Four leads from a pair of moving legs enter a sheet-metal duct on the floor disc of a motion platform, and this part closes the duct round them and grips them. The duct is 38 mm wide and 38 mm high outside, 1.5 mm thick, open below onto the disc, with 1.5 mm inside radii at its top corners. From each leg come one motor lead of 7.5 mm and one encoder lead of 5 mm, already fitted with plugs. Only the first 12 mm behind the duct's mouth is free; a cable-tie hole follows. The leads flex outside with every wave, but the pull on them is small. The workshop is dry and dusty, and 60 are needed a year.

It has to seal against dust and hold leads that keep flexing, so it is rubber: EPDM, cut from 4 mm sheet. A moulding tool would not pay for 60 pieces.

The outline fills the duct's inside, 35 x 36.5 mm, and its two top corners have the duct's 1.5 mm radius. The bottom edge is straight and rests on the disc. Glue on the duct's walls and top holds the part in its place.

The four holes are 0.5 mm smaller than their leads: 7 mm for the motor leads and 4.5 for the encoder leads. Holes of the leads' own diameters would touch them but not squeeze them, and so would neither grip them nor surely keep dust out. In the smaller holes the rubber, held in by the duct, closes on the leads without a clamp. The holes lie 7.6 mm each side of the middle, one leg's leads on each side. The thick motor leads are at 15 mm height and the thin encoder leads above them at 27. That leaves at least 6.2 mm of rubber between holes and 6.4 mm to the sides.

The plugs cannot pass the holes, so each is opened with a knife slit. The slits remove no rubber and are not drawn.

The model, in CadQuery:

```python
"""Lower grommet."""

import cadquery as cq

SHEET = 1.5
BEND_R = 1.5
LOWER_DUCT = (38, 38)  # width, height
GROMMET_T = 4
GROMMET_SQUEEZE = 0.5  # its holes are so much smaller than their leads
CABLE_D = (7.5, 5)
# motor's and encoder's lead: height in the duct
DUCT_Z = (15, 27)


def grommet():
    """Shuts a duct round the four leads of a pair of legs and grips them; y = 0 is on the disc.
    The knife slits through which the leads go in are left out"""
    width, height = LOWER_DUCT
    piece = (
        cq.Workplane("XY")
        .box(width - 2 * SHEET, height - SHEET, GROMMET_T, centered=(True, False, False))
        .edges("|Z").edges(">Y").fillet(BEND_R)
    )
    for d, y in zip(CABLE_D, DUCT_Z):
        piece = (
            piece.faces(">Z").workplane(origin=(0, 0, GROMMET_T))
            .pushPoints([(-width / 5, y), (width / 5, y)])
            .hole(d - GROMMET_SQUEEZE)
        )
    return piece


result = grommet()
```
